A rover wheel's spun aluminium drum is 190 mm across, but its edge turns into the closed outer face with a 14.3 mm outside radius, which leaves the rubber tread hollow just where rocks strike it. Taking the closed face as datum, the tread is a belt of 190 mm inside diameter that begins flush with this face and runs 75 mm inboard, and a flat cover disc lies on the face. The hollow must be filled to carry a wheel load of up to 113 N and sideways knocks of 150 N, outdoors and wet, for eight wheels a year.

The hollow has a flat side, a cylindrical side and a concave one, a section that printing gives directly. I print the ring solid in PETG, which stands water and takes the load in compression. It lies on its flat face, so nothing needs support.

The outside is 190 mm, level with the drum, and the flat face lies flush under the disc. The section is 8.5 mm along the axis and 8.5 mm radially. At that point the hollow is only 1.2 mm deep. A larger ring would run out to a feather edge that prints badly and breaks. The belt bridges the 5.8 mm that remain.

The concave side follows the drum's radius with 0.1 mm added for polyurethane adhesive. The same adhesive holds the tread to ring and drum, so the three act as one rim.

CAD program (build123d, mm):

```python
"""Filler ring. Fills the drum's round corner, so that the tread is carried right up to the disc. z runs inboard from the drum's closed face"""

from build123d import *

DRUM_SHEET = 2.28
DRUM_D = 190
DRUM_R = 12
FILLER_W, FILLER_GLUE = 8.5, 0.1  # the ring under the tread's outer edge

r, corner = DRUM_D / 2, DRUM_R + DRUM_SHEET
with BuildPart() as filler:
    with BuildSketch(Plane.XZ):
        with Locations((r, 0)):
            Rectangle(FILLER_W, FILLER_W, align=(Align.MAX, Align.MIN))
        with Locations((r - corner, corner)):
            Circle(corner + FILLER_GLUE, mode=Mode.SUBTRACT)
    revolve(axis=Axis.Z)

result = filler.part
```
